- Shuts an unused 8 mm supply or exhaust port at the end of an air manifold.
- Datum: the block's front face, y = 0, positive inward.
- The moulded bore is 13.6 mm across to a step at y = 10.5, then 11.25 mm to its floor at y = 14.4.
- Sealed by a 9 x 1.5 mm O-ring in the narrow part.
- Retained by a 1 mm wire clip pushed down from above at y = 9. Its two legs run 5.98 mm either side of the axis, and pinch lightly. The plug may sit at any angle of turn. The block's slots let the legs shift up to 0.2 mm toward the front.
- Nothing should stand out from the front face.
- Pressure from behind: 0.7 MPa, tested at 1.05 MPa.
- The whole manifold should weigh no more than 450 g and is over that already, so every gram counts.
- Dry, filtered air at -10 to 50 °C. 40,000 a year.

Air at 1.05 MPa on the 11.25 mm bore pushes the plug out with 99 mm² x 1.05 = 104 N. The clip takes that in a groove 1.1 mm wide and 1.2 mm deep. Its root is 11.0 mm across and the legs stand 10.96 mm apart, so they pinch it. The groove runs all round, and the plug needs no alignment.

A plain plug would offer no grip once the clip is out, and the O-ring would hold it in the bore. So the front end has an M3 hole, drilled 8 mm deep and tapped 6 mm deep, and a screw in it pulls the plug out with the manifold vented.

I turn it from aluminium bar. A moulded plug would have a parting seam across the O-ring groove, a likely leak. Solid brass would weigh about 13 g against under 5 g.

The 13.4 mm front part stops on the bore's step at 10.5 mm. Pressure then pushes the plug out until the clip bears, by 0.2 mm in the slots and 0.05 mm in the groove, so a plug that was flush on the step would stand out 0.25 mm. Its front end therefore lies 0.5 mm inside the face. The 0.25 mm that remains under pressure is for the tolerances of the slots, the wire and the plug. The 11.05 mm tail carries a groove 1.95 mm wide with a 9 mm root. That leaves the 1.5 mm cord 1.125 mm, a 25% squeeze. The tail ends at 13.9 mm, clear of the bore's floor.

CAD program (OpenSCAD, mm):

```openscad
// Port plug. Its axis is z here: the block's front face is at z = 0, and z runs inward like the brief's y.

$fn = 96;

od = 13.4;
ring = 9;
cord = 1.5;
length = 13.9;
front = 0.5;  // inside the block's face, as pressure pushes the plug out 0.25
pull_d = 2.5;  // drilled for M3, tapped 6 deep: a screw here pulls the plug out
pull_depth = 8;
PLAY = 0.2;
RING_GROOVE = 1.3;
RING_DEPTH = 0.75;
CLIP_Y = 9;
CLIP_SLOT = 1.1;
CLIP_DEPTH = 1.2;
SHOULDER_Y = 10.5;
RING_Y = 12;

r = od / 2;
land = ring / 2 + RING_DEPTH * cord - PLAY / 2;

function groove(top, root, y, width) = [
    [top, y - width / 2],
    [root, y - width / 2],
    [root, y + width / 2],
    [top, y + width / 2]
];

// Clip groove, shoulder and O-ring groove.
cartridge_tail = concat(
    groove(r, r - CLIP_DEPTH, CLIP_Y, CLIP_SLOT),
    [[r, SHOULDER_Y], [land, SHOULDER_Y]],
    groove(land, ring / 2, RING_Y, RING_GROOVE * cord),
    [[land, length]]
);

rotate_extrude()
    polygon(concat([[0, front + pull_depth], [pull_d / 2, front + pull_depth], [pull_d / 2, front], [r, front]],
                   cartridge_tail, [[0, length]]));
```
